- Holds a cable bundle beside its plug on a robot joint's circuit board, so that the joint's twist does not reach the crimps.
- Datum: centre of the board's top face; angles run anticlockwise.
- The board is held by M2.5 screws at 21 mm radius, at 90°, 210° and 330°; one may be shared.
- The bundle rises from a plug at 24 mm radius, 250°, arches over, and goes down the centre. It crosses 12 mm radius level, 25.5 mm up.
- Bundle: three 2 mm cores and one 1 mm core, 4.3 mm across.
- Low components cover the board between screw and bundle; keep 2 mm clear.
- The joint turns ±175°. Closed, dry housing.
- 1,200 a year.

The nearest screw, at 210°, lies about 14 mm sideways from the bundle and far below it. The clamp is therefore a crooked little bracket, with a foot, a bridge, a post and an eye at the top. Printed in PA12 it is one piece without a tool, and the nylon gives enough to snap.

The foot is a 5 mm high boss, 5.6 mm across, with a 2.9 mm hole for the screw. The bridge starts 2 mm above the board to clear the components. A post of 4 x 6 mm, the longer side along the bundle, carries the eye at 25.5 mm.

The eye has a 4.3 mm bore, the bundle's own size, so it keeps the cores in place but alone does not squeeze them. A 1.8 mm slit on top is narrower than a 2 mm core: the thin core goes in first, then the thick ones are pressed in singly and stay there. The eye is 6 mm long with a 1.3 mm wall.

The eye alone would not keep the twist off the crimps: without squeeze, the bundle can turn in the round bore. So a 2.5 mm cable tie draws the eye shut once all four cores are in; closing the 1.8 mm slit can take 1.8 / 3.14 = 0.6 mm off the bore. The tie passes crosswise through a slot in the post right under the eye, 3 mm wide and 1.5 mm high, and has its head at the side, where it adds no height. With eye and post 6 mm along the bundle, 1.5 mm of post is left on each side of the slot; 4 mm would leave only 0.5 mm.

The part in build123d (millimetres):

```python
"""Bus clamp. Stands under one of the board's screws. The bus snaps into its eye, and a cable tie draws the eye shut, so that the joint's twist stays off the crimps."""

import math
from build123d import *

BOARD_PCD = 42
BOARD_SOCKET_R = 24
ARCH_R = 7.5
CLAMP_FOOT = 5
BOARD_SOCKETS = {"motor": 52, "side": 128, "encoder": 180, "axis": 250, "brake": 306, "thermistor": 340}
PLUG_HEIGHTS = {"motor": (9, 18), "side": (10, 18), "encoder": (4.5, 8), "axis": (10, 18), "brake": (6, 11), "thermistor": (4.5, 8)}  # each socket alone, and with its plug
METRIC = {2.5: (0.45, 2.9, 4.5, 2), 3: (0.5, 3.4, 5.5, 2.5), 4: (0.7, 4.5, 7, 3), 5: (0.8, 5.5, 8.5, 4), 6: (1, 6.6, 10, 5), 8: (1.25, 9, 13, 6), 10: (1.5, 11, 16, 8)}
FLIP = Rot(180, 0, 0)


def polar(radius, angle):
    return radius * math.cos(math.radians(angle)), radius * math.sin(math.radians(angle))


def on_circle(pcd, count, z, first=0, down=False):
    return [Pos(*polar(pcd / 2, first + 360 * k / count), z) * (FLIP if down else Pos()) for k in range(count)]


def rod(radius, low, high):
    return Solid.make_cylinder(radius, high - low, Plane.XY.offset(low))


def slab(x0, x1, y0, y1, z0, z1):
    return Solid.make_box(x1 - x0, y1 - y0, z1 - z0, Plane((x0, y0, z0)))


def cut(*bodies):
    add(list(bodies), mode=Mode.SUBTRACT)


def board_places(z):
    return on_circle(BOARD_PCD, 3, z, 90)


foot, width, bore, half = board_places(0)[1], 5.6, 4.3, 3  # half the length of eye and post along the bus
eye = Rot(0, 0, BOARD_SOCKETS["axis"]) * Pos(BOARD_SOCKET_R / 2, 0, PLUG_HEIGHTS["axis"][1] + ARCH_R)
with BuildPart() as clamp:
    add([foot * rod(width / 2, 0, CLAMP_FOOT), eye * slab(-half, half, -2, 2, 2 - eye.position.Z, 0)])
    with BuildSketch(Plane.XY.offset(2)):  # bridges the parts on the board
        SlotCenterPoint((foot.position + Vector(eye.position.X, eye.position.Y)) / 2, foot.position, width + 0.2)
    extrude(amount=CLAMP_FOOT - 2)
    add(eye * Rot(0, 90, 0) * rod(bore / 2 + 1.3, -half, half))
    cut(eye * Rot(0, 90, 0) * rod(bore / 2, -half, half), eye * slab(-half, half, -0.9, 0.9, 0, bore), foot * rod(METRIC[2.5][1] / 2, 0, CLAMP_FOOT))
    cut(eye * slab(-1.5, 1.5, -3, 3, -5, -3.5))  # slot for the cable tie, right under the eye

result = clamp.part
```
